One aluminium tube slides inside another in a robot's telescopic arm. On one side the inner tube's wall has a long slot in its middle, so it must be guided near its corners.
- Inner tube: 2.5 mm wall; the flat ends 23 mm from its middle. Two 4 mm holes, 30 mm apart along the tube, lie 18.5 mm from the middle.
- Outer tube: a rib, from 15.5 to 24.5 mm from the middle, its edges rounded by 1 mm, faces the flat at 3.0 mm.
- A shim between 0.3 and 1.5 mm thick goes under the part, to set the play.
- Sideways load up to 450 N; 290 mm of stroke at 22 mm/s.
- No lubrication after assembly; once the tubes are together, nothing can be reached.
- Two in each arm, 120 a year.

With 3 mm between wall and rib, and a shim to fit in, the pad can be only 2 mm thick. Screw heads have no room in that. So the pad has two pegs of its own, which press into the tube's holes with 0.08 mm of interference. They are 3.3 mm long, to pass the shim and still grip the wall. Once the tubes are together, the rib keeps the pad in place.

Acetal slides dry on anodised aluminium and has enough give for the pegs. Pad and pegs are milled from one side of a plate.

It is 8 mm wide, which keeps it on the flat, and 51 mm long. About 6 mm of its width bears on the rib: 450 / (51 × 6) = 1.5 MPa, which is little for acetal.

The model, in build123d:

```python
"""Rib pad. The origin is the middle of its underside, which lies on the shim, 18.5 from the tube's middle; x runs along the tube, and the pegs point down into its wall."""

import math
from build123d import *

PAD_PEGS = 30
PEG = (8, 3.3)
RIB_PAD = (51, 8, 2)
RIB_PEG = 4
ADD = Mode.ADD


def sin(degrees):
    return math.sin(math.radians(degrees))


def cos(degrees):
    return math.cos(math.radians(degrees))


def polar(radius, angle, centre=(0, 0)):
    return centre[0] + radius * cos(angle), centre[1] + radius * sin(angle)


def ring(pcd, count, start=0, centre=(0, 0)):
    return [polar(pcd / 2, start + k * 360 / count, centre) for k in range(count)]


def corners(x, y, centre=(0, 0)):
    return [(centre[0] + a * x, centre[1] + b * y) for a, b in ((1, 1), (-1, 1), (-1, -1), (1, -1))]


def outline(*points, r=0):
    """A polygon with rounded corners: (x, y), or (x, y, radius)."""
    ends = []
    for k, point in enumerate(points):
        here, radius = Vector(point[:2]), point[2] if len(point) > 2 else r
        back, on = [(Vector(points[i % len(points)][:2]) - here).normalized() for i in (k - 1, k + 1)]
        half = back.get_angle(on) / 2
        cut = radius * cos(half) / sin(half)
        ends.append((here + back * cut, here + (back + on).normalized() * (radius / sin(half) - radius), here + on * cut))
    edges = []
    for (start, middle, end), following in zip(ends, ends[1:] + ends[:1]):
        if (start - end).length > 1e-6:
            edges.append(Edge.make_three_point_arc(start, middle, end))
        if (end - following[0]).length > 1e-6:
            edges.append(Edge.make_line(end, following[0]))
    face = Face(Wire(edges))
    return face if face.normal_at().Z > 0 else -face


def plate(length, width, r=0, centre=(0, 0)):
    return outline(*corners(length / 2, width / 2, centre), r=r)


def disc(d, centre=(0, 0)):
    return Face(Wire.make_circle(d / 2)).moved(Location(centre))


def layer(face, z0, z1, mode=ADD, plane=Plane.XY):
    """Extrudes a sketch from one height to another."""
    extrude(face.moved(plane.location * Location((0, 0, z0))), amount=z1 - z0, dir=plane.z_dir, mode=mode)


size = RIB_PAD
peg_d = RIB_PEG

with BuildPart() as pad:
    layer(plate(*size[:2], 2), 0, size[2])
    for peg in ring(PAD_PEGS, 2):
        layer(disc(peg_d + 0.08, peg), -PEG[1], 0)

result = pad.part
```
